We need 200,000 a year of the underside of a small indoor quadcopter, which closes the body below a deck at z 20 (datum on the ground at mid-width, y toward the tail) and meets four 2.9 mm bosses ending at z 8.2, at (±13.2, −7) and (±13.2, 17), each for a 1.4 mm screw with a head 2.7 mm wide and 1.15 mm high. A battery 23 mm wide slides in from the tail with its underside at z 10.1 and a 1 mm wide key 1.2 mm deeper at x −10.8; beneath it go a 16 x 25 x 0.8 mm video board centred at y 6.5, with parts up to 1.5 mm tall on one face and 1 W of heat, and a 6 mm square camera looking down at y −13.4 through a 4.4 mm barrel. A tilting camera, 17.7 mm wide, drops in from above on 2.4 mm trunnions at y −29.4, z 14.1, each with a 0.6 mm cord friction ring to be squeezed beside it. Fingers under the deck hold the trunnions down, and the camera's ribbon runs back to the video board.

The cameras and the video board arrive from above, so I keep their seats open at the top and mould the cover in ABS with a straight pull and 1 mm walls. The cheeks beside the tilting camera are hollow down to z 6.3, 1 mm above the underside: hollows that ended at z 10.3 would leave each cheek a solid foot, 2.8 mm wide and 5 mm high, which would sink and slow the cooling. Each post of the video board makes, with its rail, a block of 3.3 x 2.9 mm that would do the same, so a core of 1.3 x 0.9 mm enters it from below, 2 mm deep, and leaves 1 mm round it and under the board.

The trunnions lie in half-round saddles whose inner faces are 9.3 mm from the middle. Beside a 17.7 mm camera that leaves 0.45 mm, which squeezes the 0.6 mm cord by a quarter.

Two rails rise to z 10.0 and carry the battery 0.1 mm below its nominal underside. The tail wall is notched for it and for its key, so it enters one way. Between the rails, four corner posts hold the video board with its parts downward, 0.5 mm clear of the floor. Under and behind it are 14 slots of 12 x 1.2 mm, which let much of the heat out through the floor, away from the battery.

The floor is at z 5.3. Wells under the four bosses sink the screw heads above it, so they cannot scratch a table.

The model, in build123d:

```python
"""Belly cover."""

import math
from build123d import *

WALL = 1.0
DRAFT = 1
SLOPE = math.tan(math.radians(DRAFT))
PLAY = 0.1
CLEAR_D = 1.6
HEAD_ROOM_D = 3.0
BELLY_Z = 5.3
DECK_Z = 20
CAMERA_AT = (0, -24.4, 10.3)
TRUNNION_AT = (-5, 3.8)  # y, z from CAMERA_AT: high and forward, so that the tilted camera stays more than 2 over the ground
TILT_AT = (0, CAMERA_AT[1] + TRUNNION_AT[0], CAMERA_AT[2] + TRUNNION_AT[1])
TRUNNION_D = 2.4
TRUNNION_X = 10.7
RIBBON_SLOT = (7, 1.2)
CHEEK_X = (9.2, 12)
CHEEK_Y = -27.3
POCKET_Y = -17.8
SADDLE_R = 2.2  # the cheek's lug round a trunnion
BELLY = [(CHEEK_X[0], POCKET_Y), (CHEEK_X[0], CHEEK_Y), (CHEEK_X[1], CHEEK_Y), (CHEEK_X[1], -22.9), (16.3, -22.6), (16.3, 29), (13.4, 36)]
BELLY_ROOM = [(10.2, -16.8), (10.2, -21.8), (15.3, -21.6), (15.3, 28.8), (12.7, 35)]
BELLY_CHAMFER = 0.5
COLUMN_X = 13.2
COLUMN_Y = (-7, 17)
COLUMN_Z = 8.2
COLUMNS = [(side * COLUMN_X, y) for y in COLUMN_Y for side in (1, -1)]
RAIL_X = 9.4
RAIL_Y = -9.5
RIB_T = 1.0
BELLY_VENTS = (12, 1.2, 2.6, 14)  # length, width, pitch, count
BELLY_VENT_Y = 12.6
DOWN_CAMERA = (6, 3, 4.4, -13.4)  # square, height, barrel, y
VIDEO = (16, 25, 0.8, 6.5)  # width, length, thickness, y
VIDEO_Z = 9.1  # its bare back; the parts hang over the vents, away from the battery
VIDEO_SEAT = (6.6, 1.8)  # corner posts: inner x, length under the board
BATTERY_AT = (0, -13, 10.1)
CASE = (23, 51, 8.7)
KEY = (-11.3, -10.3, 1.2)  # rib under one side, so that it enters one way only: from x, to x, drop


def inset(points, by):
    """An anticlockwise polygon with every side moved inward."""
    moved = []
    for a, b, c in zip(points[-1:] + points[:-1], points, points[1:] + points[:1]):
        n, m = (Vector(p[1] - q[1], q[0] - p[0]).normalized() for p, q in ((a, b), (b, c)))
        shift = (n + m) * (by / (1 + n.dot(m)))
        moved.append((b[0] + shift.X, b[1] + shift.Y))
    return moved


def outline(half, z, by=0):
    """The closed outline at height z from its left half, moved inward."""
    whole = half + [(-x, y) for x, y in reversed(half) if x]
    corners = [Vector(x, y, z) for x, y in inset(whole, by)]
    edges = []
    for k, point in enumerate(corners):
        after = (k + 1) % len(corners)
        if not whole[k][0]:
            edges.append(Edge.make_three_point_arc(corners[k - 1], point, corners[after]))
        elif whole[after][0]:
            edges.append(Edge.make_line(point, corners[after]))
    return Wire(edges)


def tiers(*wires):
    return Solid.make_loft(list(wires), ruled=True)


def box(x0, x1, y0, y1, z0, z1):
    return Solid.make_box(abs(x1 - x0), abs(y1 - y0), abs(z1 - z0), Plane((min(x0, x1), min(y0, y1), min(z0, z1))))


def rib(x0, x1, y0, y1, root, tip, slope=0.6 * SLOPE):
    """A block that narrows from its root to its tip."""
    corners = [(min(x0, x1), min(y0, y1)), (max(x0, x1), min(y0, y1)), (max(x0, x1), max(y0, y1)), (min(x0, x1), max(y0, y1))]
    return tiers(*(Wire.make_polygon([(x, y, z) for x, y in inset(corners, abs(z - root) * slope)]) for z in (root, tip)))


def pin(x, y, d, root, tip, slope=0.6 * SLOPE):
    """A round boss or hole of diameter d at its tip, wider at its root."""
    plane = Plane((x, y, root), z_dir=(0, 0, tip - root))
    if not slope:
        return Solid.make_cylinder(d / 2, abs(tip - root), plane)
    return Solid.make_cone(d / 2 + abs(tip - root) * slope, d / 2, abs(tip - root), plane)


def both_sides(*solids):
    return [s for solid in solids for s in (solid, solid.mirror(Plane.YZ))]


def trunnion_seat():
    return Solid.make_cylinder((TRUNNION_D + PLAY) / 2, 2 * (TRUNNION_X + PLAY), Plane((-TRUNNION_X - PLAY, *TILT_AT[1:]), z_dir=(1, 0, 0)))


def belly_shell(half, low, high, chamfer_by, by=0):
    lean = lambda z: by + (DECK_Z - z) * 0.6 * SLOPE
    return tiers(outline(half, low, lean(low) + chamfer_by), outline(half, low + chamfer_by, lean(low + chamfer_by)), outline(half, high, lean(high)))


def belly_notches():
    """Open at the top: the cheeks' hollows, the room over their lugs, the trunnions' seats, the ribbon's way, and the battery's mouth with its keyway"""
    inner, outer = CHEEK_X
    return [*both_sides(rib(inner - 1, outer - WALL, CHEEK_Y + WALL + 0.2, -21, DECK_Z + 1, BELLY_Z + WALL), rib(inner - 1, outer + 1, TILT_AT[1] - SADDLE_R - 1, CHEEK_Y + 0.2, DECK_Z + 1, TILT_AT[2])),
            trunnion_seat(), rib(-RIBBON_SLOT[0] / 2, RIBBON_SLOT[0] / 2, POCKET_Y - 1, POCKET_Y + 1.3, DECK_Z + 1, CAMERA_AT[2] - 0.3),
            rib(-CASE[0] / 2 - 0.3, CASE[0] / 2 + 0.3, 33, 40, DECK_Z + 1, BATTERY_AT[2] - PLAY),
            box(KEY[0] - 0.3, KEY[1] + 0.3, 33, 40, BATTERY_AT[2] - KEY[2] - 0.3, BATTERY_AT[2])]


def video_seats():
    """Four corner posts that carry the video module clear of the floor, and locate it."""
    _, length, thick, y = VIDEO
    (x, under), floor = VIDEO_SEAT, BELLY_Z + WALL
    posts = [box(x, RAIL_X, y + way * (length / 2 - under), y + way * (length / 2 + RIB_T + PLAY), floor - 0.2, VIDEO_Z - 0.2) for way in (1, -1)]
    room = box(0, VIDEO[0] / 2 + PLAY, y - length / 2 - PLAY, y + length / 2 + PLAY, VIDEO_Z - thick, DECK_Z)
    return both_sides(*(post.cut(room) for post in posts))


def video_cores():
    """Cores from below, which leave one wall round each post's hollow and under the board."""
    _, length, thick, y = VIDEO
    x, under = VIDEO_SEAT
    return both_sides(*(rib(x + WALL, RAIL_X - RIB_T / 2, y + way * (length / 2 - under + WALL), y + way * (length / 2 + PLAY), BELLY_Z - 0.2, VIDEO_Z - thick - WALL) for way in (1, -1)))


floor, bay = BELLY_Z + WALL, BATTERY_AT[2] - PLAY
square, height, barrel, eye_y = DOWN_CAMERA
with BuildPart() as belly:
    add(belly_shell(BELLY, BELLY_Z, DECK_Z, BELLY_CHAMFER))
    # lugs under the camera's trunnions
    with BuildPart(mode=Mode.PRIVATE) as lug:
        with BuildSketch(Plane.YZ.offset(CHEEK_X[0] + 0.1)):
            with Locations((CHEEK_Y, TILT_AT[2])):
                SlotCenterToCenter(2 * (CHEEK_Y - TILT_AT[1]), 2 * SADDLE_R)
            with Locations((CHEEK_Y + WALL / 2, TILT_AT[2])):
                Rectangle(10, 2 * SADDLE_R, align=(Align.MAX, Align.MAX), mode=Mode.INTERSECT)
        extrude(amount=CHEEK_X[1] - CHEEK_X[0] - 0.25)
    add(both_sides(lug.solid()))
    add(belly_shell(BELLY_ROOM, floor, DECK_Z + 1, 0.2), mode=Mode.SUBTRACT)
    add(belly_notches(), mode=Mode.SUBTRACT)
    # rails of the battery bay
    add(both_sides(rib(RAIL_X - RIB_T / 2, RAIL_X + RIB_T / 2, RAIL_Y, BELLY_ROOM[-1][1] + 0.3, floor - 0.2, bay)))
    # screw wells
    for x, y in COLUMNS:
        add(pin(x, y, HEAD_ROOM_D + 2 * WALL, floor - 0.2, COLUMN_Z, 0))
        add([pin(x, y, HEAD_ROOM_D, BELLY_Z - 1, COLUMN_Z - WALL), pin(x, y, CLEAR_D, BELLY_Z, COLUMN_Z + 1, 0)], mode=Mode.SUBTRACT)
    # pocket of the downward camera, posts of the video module, vents
    add(both_sides(rib(square / 2 + PLAY, square / 2 + PLAY + RIB_T, eye_y - 2, eye_y + 2, floor - 0.2, floor + 1.5, 0)))
    add(video_seats())
    add(video_cores(), mode=Mode.SUBTRACT)
    length, width, pitch, count = BELLY_VENTS
    with BuildSketch(Plane.XY.offset(BELLY_Z)):
        with Locations((0, eye_y)):
            Circle(barrel / 2 + PLAY)
        with Locations((0, BELLY_VENT_Y)), GridLocations(0, pitch, 1, count):
            SlotOverall(length, width)
    extrude(amount=WALL, mode=Mode.SUBTRACT)

result = belly.part
```
